On a racing quadcopter, two of the four rotors turn clockwise seen from above. This part holds the propeller on each of them.

- The motor's stud is M5 x 0.8, left-handed, and stands 5 mm above the propeller's hub.
- The hub's flat top is 10.8 mm across, with a 5.1 mm bore.
- It must press the hub onto the motor firmly enough to carry 0.064 N m of peak torque, and hold 4.4 N of upward thrust.
- Blade drag must not loosen it.
- Pilots change propellers in the field with a small spanner.
- It spins at up to 25,500 rpm in the open, so it must be light, balanced and free of sharp points.
- 6,000 a year.

The nut has to run true, so I turn it from hexagon aluminium bar, with thread and outside on one axis. Its thread is left-handed like the stud's. Drag on a clockwise propeller then tightens it.

The hexagon is 10 mm across flats, which covers nearly all of the hub's top, and only 1.8 mm high. Above it the body closes in a smooth bullet with a 2.4 mm tip radius, 10.4 mm high in all.

The hole is blind. Full thread runs 5.3 mm deep, just past the stud's tip, so the nut clamps the hub before it can bottom. A bottoming tap's lead adds 1.6 mm, and the drill goes to 8.1 mm. There the bullet still leaves a wall of about 0.6 mm. A 5.4 mm countersink starts the stud. The finish is anodise, with the tapped hole plugged.

CAD program (FreeCAD, mm):

```python
"""Left-hand nut."""

import math
import FreeCAD as App
import Part
from FreeCAD import Vector

M5 = 5
STUD_L = 11.5
HUB_H = 6.5
NUT_AF, NUT_HEX_H, NUT_H, NUT_CONE_D, NUT_TIP_R = 10, 1.8, 10.4, 8.9, 2.4
NUT_PITCH, NUT_DRILL, NUT_MOUTH = 0.8, 4.2, 5.4  # left-handed on the clockwise rotors, so that drag tightens it
NUT_FULL_THREAD, TAP_LEAD = STUD_L - HUB_H + 0.3, 2 * NUT_PITCH  # full thread runs past the stud's tip; a bottoming tap's lead comes on top
NUT_THREAD = NUT_FULL_THREAD + TAP_LEAD
NUT_DRILL_L = NUT_THREAD + 1.5 * NUT_PITCH


def turned(wire):
    """Revolves a closed profile in the XZ plane about z."""
    return Part.Face(wire).revolve(Vector(0, 0, 0), Vector(0, 0, 1), 360)


def arc_point(centre, radius, angle):
    """The point of an arc in the XZ plane at an angle from x, in radians."""
    return centre + Vector(math.cos(angle), 0, math.sin(angle)) * radius


def nut_dome():
    """The bullet is an ogive: an arc for its side runs smoothly into the round tip."""
    base, rise = NUT_CONE_D / 2, NUT_H - NUT_TIP_R - NUT_HEX_H
    side = (base**2 + rise**2 - NUT_TIP_R**2) / (2 * (base - NUT_TIP_R))
    side_centre, tip_centre = Vector(base - side, 0, NUT_HEX_H), Vector(0, 0, NUT_H - NUT_TIP_R)
    angle = math.atan2(rise, side - base)
    foot, tip = Vector(base, 0, NUT_HEX_H), Vector(0, 0, NUT_H)
    shoulder = arc_point(tip_centre, NUT_TIP_R, angle)
    centre = Vector(0, 0, NUT_HEX_H)
    return turned(Part.Wire([
        Part.LineSegment(tip, centre).toShape(),
        Part.LineSegment(centre, foot).toShape(),
        Part.Arc(foot, arc_point(side_centre, side, angle / 2), shoulder).toShape(),
        Part.Arc(shoulder, arc_point(tip_centre, NUT_TIP_R, (angle + math.pi / 2) / 2), tip).toShape(),
    ]))


corner_r = NUT_AF / 2 / math.cos(math.pi / 6)
corners = [Vector(corner_r * math.cos(i * math.pi / 3), corner_r * math.sin(i * math.pi / 3), 0) for i in range(6)]
nut = Part.Face(Part.makePolygon(corners + corners[:1])).extrude(Vector(0, 0, NUT_HEX_H))
nut = nut.fuse(nut_dome()).removeSplitter()

point = NUT_DRILL / 2 / math.tan(math.radians(70))
bore = [(0, 0), (NUT_MOUTH / 2, 0), (M5 / 2, (NUT_MOUTH - M5) / 2), (M5 / 2, NUT_THREAD), (NUT_DRILL / 2, NUT_THREAD), (NUT_DRILL / 2, NUT_DRILL_L), (0, NUT_DRILL_L + point)]
nut = nut.cut(turned(Part.makePolygon([Vector(r, 0, z) for r, z in bore + bore[:1]])))

result = nut
Part.show(result)
```
